Fitters connect three cables at the foot of a fuse holder. This piece covers the terminals and comes off by hand, but only with the hinged cover out of the way.

Datum: x from the centre, y rearward from the base's front, z from the base's lower edge.
- Terminals at x 0 and ±78, z 10 to 42; their screws reach forward to y 8.
- Side walls: inner faces at x ±122; holes 3 mm wide, 4 mm high at y 36, z 8; 5.4 mm eyes at x ±118, z 16, y 2.5 to 5.5. Stop the walls spreading off the cover's pivots.
- Phase barriers: x ±39, 2.4 mm thick, ending at y 2.5.
- Shroud below: dovetail tongues at x ±96.5, 5 mm high, 6 mm wide at the root and 9 at the tip.
- Shut cover: rim at y -3, above z 48. Opening, its cheeks (x ±114 to ±118) sweep everything that lies above the pivot axis at y 19, z 20 and over 25 mm from it.
- 4,000 a year, each with a replaceable label.

The fitter must be able to pull this off, and nobody else should. Two tabs rise behind the cover's lower edge, and a nose on each ends 0.5 mm from the shut cover's rim, which therefore traps the shield. With the cover away, the tabs are free to grip.

An arm at each side carries a barb 1.2 mm high, ramped both ways so that a straight pull releases it. The arm is 2.4 mm thick and about 33 mm long, so the strain is 1.5 x 2.4 x 1.2 / 33² = 0.4%.

A 5 mm peg in each wall's eye ties the walls against spreading. Small forks sit astride the barriers, and dovetail slots hold up the shroud's front edge.

The face is 2.5 mm thick. Its outer corners stop at 34 mm height, 23.6 mm from the pivot axis, so the cheeks clear them. The label lies in a recess 1.2 mm deep, with a notch for levering it out.

Flame-retardant PA6 without glass suits the snaps. It is injection moulded, with a slide for each barb.

The part in CadQuery (millimetres):

```python
"""Lower shield. Here the base's lower edge is at z = 58."""

from math import radians, tan
import cadquery as cq

DRAFT = 0.6
WALL = 2.5
PLAY = 0.2
GUARD_BARB = 1.2
BARB_W = 2.4
SIDES = (-1, 1)
HALF = 125
MID = 220
BOTTOM = MID - 162
PITCH = 78
BARRIERS = (-PITCH / 2, PITCH / 2)
SIDE_IN = HALF - 3
SNAP_Y, SNAP_Z, SNAP_W, SNAP_H = (8, 36, 89.5), (138.5, 154), 3, 4
CATCH_RAMP = tan(radians(33))
TIE_X = 118
TIE_Z = 74
TIE_D = 5
TIE_T = 3
PIVOT_Z = MID - 142
HUB_D = 20
COVER_REAR = -3
COVER_LOW = 106
SHIELD_CORNER, SHIELD_TOP, SHIELD_HALF, LABEL = 92, 102, 108, (16, 90, 71, 83)
NOTCH = (48, 60, 65, LABEL[2])
DOVETAIL_X = 96.5
DOVETAIL_H = 5


def block(x0, x1, z0, z1, y0, y1):
    """A block by its edges in x and z, from y0 to y1."""
    return cq.Workplane("XY").box(x1 - x0, y1 - y0, z1 - z0, centered=False).translate((x0, y0, z0))


def dovetails(z, grow=0):
    root, tip, top = 3 + grow, 4.5 + grow, z + DOVETAIL_H + grow
    tools = cq.Workplane("XZ", origin=(0, WALL, 0))
    for x in (-DOVETAIL_X, DOVETAIL_X):
        tools = tools.polyline([(x - root, z), (x + root, z), (x + tip, top), (x - tip, top)]).close()
    return tools.extrude(WALL)


shield = (
    block(0, HALF, BOTTOM, SHIELD_CORNER, 0, WALL)
    .union(block(0, SHIELD_HALF, BOTTOM, SHIELD_TOP, 0, WALL))
    # tab to pull it off by
    .union(block(PITCH - 10, PITCH + 10, SHIELD_CORNER, COVER_LOW + 5, 0, WALL).edges("|Y").fillet(3))
    # nose by which the shut cover keeps it on
    .union(block(PITCH - 1, PITCH + 1, COVER_LOW - 2, COVER_LOW + 4, COVER_REAR + 0.5, 0))
)

# snap arm
catch, hole = SNAP_Y[1] - SNAP_W / 2 + 0.1, MID - SNAP_Z[1] - SNAP_H / 2
arm_x = SIDE_IN - WALL, SIDE_IN - 0.1
arm_z = BOTTOM + 0.5, PIVOT_Z - HUB_D / 2 - 0.4
arm = (
    cq.Workplane("ZX", origin=(0, WALL, 0))
    .moveTo(sum(arm_z) / 2, sum(arm_x) / 2)
    .rect(arm_z[1] - arm_z[0], arm_x[1] - arm_x[0])
    .extrude(catch + 4 - WALL, taper=DRAFT)
)
# its barb is ramped both ways
barb = (
    cq.Workplane("XY", origin=(0, 0, hole + 0.4))
    .polyline([
        (SIDE_IN - 1, catch - CATCH_RAMP),
        (SIDE_IN + GUARD_BARB, catch + GUARD_BARB * CATCH_RAMP),
        (SIDE_IN + GUARD_BARB, catch + 1.3),
        (SIDE_IN - 1, catch + 4),
    ])
    .close()
    .extrude(BARB_W)
)

# the peg keeps the side wall on its pivot, the fork sits astride the barrier
peg = (
    cq.Workplane("ZX", origin=(0, WALL, 0))
    .moveTo(TIE_Z, TIE_X)
    .circle(TIE_D / 2)
    .extrude(TIE_T + 0.5, taper=2)
)
fork = (
    cq.Workplane("ZX", origin=(0, WALL, 0))
    .pushPoints([(SHIELD_CORNER, BARRIERS[1] + s * 2.1) for s in SIDES])
    .rect(16, 1.8)
    .extrude(TIE_T + 0.5, taper=2)
)

shield = shield.union(arm).union(barb).union(peg).union(fork).mirror("YZ", union=True)
shield = shield.cut(dovetails(BOTTOM, PLAY))

# label recess, with the wall set back behind it
shield = (
    shield
    .union(block(LABEL[0] - 2, BARRIERS[1] - 2, LABEL[2], LABEL[3] + 2, WALL, WALL + 0.8))
    .union(block(BARRIERS[1] + 2, LABEL[1] + 2, LABEL[2], LABEL[3] + 2, WALL, WALL + 0.8))
    .cut(block(*LABEL, 0, 1.2))
)

# blind notch, to lever the label out
shield = (
    shield
    .union(block(*(edge + s * 1.5 for edge, s in zip(NOTCH, 2 * SIDES)), WALL, WALL + 1.5))
    .cut(block(*NOTCH, 0, WALL))
)

result = shield
```
